This arm carries the left leg of an exoskeleton round the wearer's hip, from a flange behind the body to an upright pin beside it. Take the hip's pitch axis as datum: x backward, y up, z outward.

Rear end: a 76 mm flange faces backward at x = 217, its centre at y = 0, z = -132. It has a 12 mm spigot 4 mm high and four M5 threads, 28 mm apart across and 26 mm apart in height. A spring lever bolts onto the arm's rear face with the upper two screws.

Front end: a 12 mm hinge pin, upright at x = 95, z = 7, with 42 mm between its head and clip. The pin must not turn in the arm. The leg's tongue on it is 26 mm high over its bush flanges and swings 20° each way. Its corners then stop on a flat face 11.2 mm behind the pin's axis.

The wearer's hip fills the space in front of the arm and inward of the pin. Load at the pin: 450 N upward, 107 N m about the pitch axis and 63 N m about the fore-and-aft axis. Ten a year, worn outdoors.

The pin lies 139 mm outward of the flange's centre and 122 mm ahead of it, with a body inside the corner. The arm therefore runs back from the pin and bends round to the flange, on radii of 30 and 40 mm.

I mill it from 7075 plate as one profile, 42 mm high to suit the pin, and 10 mm thick at the bend and the flange. The two moments make 124 N m together. If all of it went into twisting that section, the shear would be 124,000 / (0.285 × 42 × 10²) = 104 MPa. Bending by 450 N at 185 mm adds 28 MPa. Both are low for 7075-T6.

A slot 26.2 mm high makes the fork, and its floor is the stop face. Each cheek is 7.9 mm thick. The moment reaches them as a couple of 124 / 0.034 = 3.6 kN, which presses the pin's bore with 38 MPa.

An M4 set screw in the upper cheek keeps the pin from turning. A 12 mm bore finds the flange's spigot, and four 5.5 mm holes take the screws.

The part in build123d (millimetres):

```python
"""Left roll arm."""

import math
from build123d import *

HIP_OUT = 132  # from the flange's centre outward to the datum
YAW_X, YAW_Z = 95, 7
ARM_T = 10
TONGUE_H = 24
KNUCKLE_R = 11
FORK_H = 42
YAW_PIN = 12
DRUM_X = 165
DRUM_L = 44
FLANGE_T = 7.5
DRUM_GAP = 0.5
ARM_X = DRUM_X + DRUM_L + DRUM_GAP + FLANGE_T
ARM_SCREWS = [(x, y) for x in (-14, 14) for y in (-13, 13)]
PILOT_D = 12
CLEAR = {2: 2.4, 2.5: 2.9, 3: 3.4, 4: 4.5, 5: 5.5, 10: 11}
LEAD_IN = 0.4
DOWN = (Align.CENTER, Align.CENTER, Align.MAX)
FLIP = Rot(180, 0, 0)


def on_top(points, z):
    return [Pos(x, y, z) for x, y in points]


def contour(circles, inset=0):
    """The face inside a line drawn taut anticlockwise round circles (x, y, r); a negative radius is a hollow."""
    rings = [(Vector(x, y), r - inset) for x, y, r in circles]
    spans = []
    for (a, ra), (b, rb) in zip(rings, rings[1:] + rings[:1]):
        way, lean = (b - a).normalized(), (ra - rb) / (b - a).length
        out = way * lean + Vector(way.Y, -way.X) * math.sqrt(1 - lean ** 2)
        spans.append((a + out * ra, b + out * rb))
    edges = []
    for (start, end), (onward, _) in zip(spans, spans[1:] + spans[:1]):
        edges.append(Edge.make_line(start, end))
        if (onward - end).length > 1e-6:
            edges.append(Edge.make_tangent_arc(end, end - start, onward))
    return Face(Wire(edges))


def block(x0, x1, y0, y1, z0, z1, mode=Mode.ADD):
    with Locations((min(x0, x1), min(y0, y1), min(z0, z1))):
        Box(abs(x1 - x0), abs(y1 - y0), abs(z1 - z0), align=Align.MIN, mode=mode)


def drill(places, d, depth):
    with Locations(*places):
        Cylinder(d / 2, depth, align=DOWN, mode=Mode.SUBTRACT)


def countersink(places, d, mouth):
    with Locations(*places):
        Cone(d / 2, mouth / 2, (mouth - d) / 2, align=DOWN, mode=Mode.SUBTRACT)


def seat(place, d, depth):
    """A bore with a lead-in."""
    drill([place], d, depth)
    countersink([place], d, d + 2 * LEAD_IN)


ROLL_END = Pos(ARM_X, 0, -HIP_OUT) * Rot(0, 90, 0)  # the roll flange's face, in the leg's frame
YAW_LOCK = Pos(YAW_X, 17, YAW_Z - 12) * FLIP  # keeps the yaw pin from turning in the fork; its head and clip hold it in

back, end, bend = ARM_X + ARM_T, -HIP_OUT - 24, (ARM_X - 30, -92)
with BuildPart() as arm:
    plan = contour([(YAW_X, YAW_Z, 12), (YAW_X + 25, YAW_Z - 22, -10), (*bend, -30), (ARM_X + 2, end + 2, 2), (back - 2, end + 2, 2), (*bend, 30 + ARM_T), (YAW_X + 15, YAW_Z, 12)])
    extrude(Plane.XZ * plan, amount=FORK_H / 2, both=True)
    block(0, YAW_X + KNUCKLE_R + 0.2, -TONGUE_H / 2 - 1.1, TONGUE_H / 2 + 1.1, -20, 40, Mode.SUBTRACT)
    seat(Pos(YAW_X, FORK_H / 2, YAW_Z) * Rot(-90, 0, 0), YAW_PIN, FORK_H)
    drill([ROLL_END * p for p in on_top(ARM_SCREWS, ARM_T)], CLEAR[5], ARM_T)
    drill([ROLL_END * Pos(0, 0, ARM_T)], PILOT_D, ARM_T)
    drill([YAW_LOCK], 4, 8)

result = arm.part
```
